Design a pin that a ten-year-old can push in and pull out by hand. It holds the front skid of a kit car between two beams, with two pins per car and 40,000 a year. Measured from the middle of the stack, the skid reaches 7.9 mm to each side, and the beams run from 8.1 to 15.9 mm. All three have round holes, 4.9 mm at their narrowest. At both faces of the skid and of each beam the holes are counterbored 6.2 mm wide and 0.8 mm deep. The pin may not stand proud of the beams' outer faces. A knock on the skid loads the worse pin with 80 N crosswise, which the two beams share. The pin must stay in while the car drives, and be used again many times. Indoors.

The outer counterbores give a place for lips, so the pin can snap in at both ends and still end flush at 31.8 mm. The lips are 5.2 mm across on a 4.8 mm body. To pass the corners of its lip through the 4.9 mm hole each prong bends in by 0.21 mm, and the 1.2 mm slit would allow 0.6 mm. The lips slope on both sides, so the end of an axle pushes the pin out the way it went in. They are only 3.6 mm wide.

Each slit is 7.5 mm long and ends 8.4 mm from the middle. The counterbores leave the pin free from 7.1 to 8.9 mm, so the load between skid and beam also crosses the first 0.5 mm of the slit. If the pin is turned so that one prong takes it all, 40 N on about 4.7 mm² is a shear of 8.5 MPa. Acetal bears some 50 MPa.

Acetal suits prongs that flex again and again. The pin is moulded with a bore that widens from 2.6 to 3 mm towards each end, so two core pins can draw out.

The part in build123d (millimetres):

```python
"""Snap pin. Each prong closes by 0.2 of the 0.6 that the slit allows; the lips slope both ways, so that the pin pushes in and out by hand."""

import math
from build123d import *

STUD = 8
AXLE_D = 4.8
DRAFT = 0.7
SLOPE = math.tan(math.radians(DRAFT))
PIN_L = 4 * STUD - 0.2
PIN_BORE = 3
PIN_LIP = 5.2
PIN_LIP_W = 3.6
PIN_RAMPS = (0.5, 0.15, 0.25)  # from the pin's end: lead-in, crest and back of the lip
PIN_SLIT = (7.5, 1.2)

end, (lead_in, crest, back) = PIN_L / 2, PIN_RAMPS
tip = [(end, PIN_BORE / 2), (end, AXLE_D / 2 - 0.2)]
with BuildPart() as pin:
    with BuildSketch():
        lip = [*tip, (end - lead_in, PIN_LIP / 2), (end - lead_in - crest, PIN_LIP / 2), (end - lead_in - crest - back, AXLE_D / 2)]
        Polygon((0, PIN_BORE / 2), *lip, *[(-x, r) for x, r in reversed(lip)], align=None)
    revolve(axis=Axis.X)
    Box(PIN_L, 2 * PIN_LIP, PIN_LIP_W, mode=Mode.INTERSECT)
    with BuildSketch():
        half = [*tip, (end - lead_in / 2, AXLE_D / 2)]
        Polygon((0, PIN_BORE / 2 - end * SLOPE), *half, *[(-x, r) for x, r in reversed(half)], align=None)
    revolve(axis=Axis.X)
    with BuildSketch():
        with Locations((end, 0), (-end, 0)):
            SlotOverall(2 * PIN_SLIT[0], PIN_SLIT[1])
    extrude(amount=PIN_LIP, both=True, mode=Mode.SUBTRACT)

result = pin.part
```
